An adjusting screw on a hand press must hold its setting through thousands of squeezes. This ring locks it.

- Screw: M10 × 1.5, through a steel block. The ring goes on from outside, over a 7 mm end.
- The ring tightens against the block's flat outer face. The nearest open edge is 7.8 mm from the screw's axis, and the ring must not stand out past it.
- At one end of the adjustment only 3.5 mm of full thread is left outside the block.
- Pressing pushes the screw outward, through the block toward the ring, with up to 2.5 kN.
- Tightened and loosened by wet fingers, without tools.
- 20,000 a year.

The ring is as big as the block allows: 15.5 mm across, which keeps it just inside the edge and gives the fingers the longest lever. It is 3.5 mm thick, to use all the thread there is at the tightest setting, a little over two turns.

Tightening it against the outer face pulls the screw outward. The pressing force pushes the same way, so the thread already rests on its loaded flanks and the setting does not jump when the load comes on.

It is turned from 11SMnPb30 bar, and tapped and knurled in one set-up so that the seat face runs square to the thread. The straight knurl has a 1 mm pitch for wet fingers, and 0.4 mm chamfers take off the sharp edges.

CAD program (FreeCAD, mm):

```python
"""Lock ring."""

import FreeCAD as App
import Part
from FreeCAD import Vector
from math import pi

THREAD_D = 10
RING_D, RING_T = 15.5, 3.5
KNURL_DEPTH, KNURL_PITCH, BREAK = 0.25, 1, 0.4


def knurl(diameter, z0, z1):
    """The grooves of a straight knurl."""
    r = diameter / 2
    outline = Part.makePolygon([
        Vector(r + KNURL_DEPTH, 0, z0),
        Vector(r, KNURL_DEPTH, z0),
        Vector(r - KNURL_DEPTH, 0, z0),
        Vector(r, -KNURL_DEPTH, z0),
        Vector(r + KNURL_DEPTH, 0, z0),
    ])
    groove = Part.Face(outline).extrude(Vector(0, 0, z1 - z0))
    count = round(diameter * pi / KNURL_PITCH)
    return Part.makeCompound([
        groove.rotated(Vector(0, 0, 0), Vector(0, 0, 1), i * 360 / count)
        for i in range(count)
    ])


ring = Part.makeCylinder(RING_D / 2, RING_T, Vector(0, 0, -RING_T))
rims = [e for e in ring.Edges if isinstance(e.Curve, Part.Circle)]
ring = ring.makeChamfer(BREAK, rims)
ring = ring.cut(Part.makeCylinder(THREAD_D / 2, RING_T, Vector(0, 0, -RING_T)))
ring = ring.cut(knurl(RING_D, -RING_T, 0))

result = ring
Part.show(result)
```
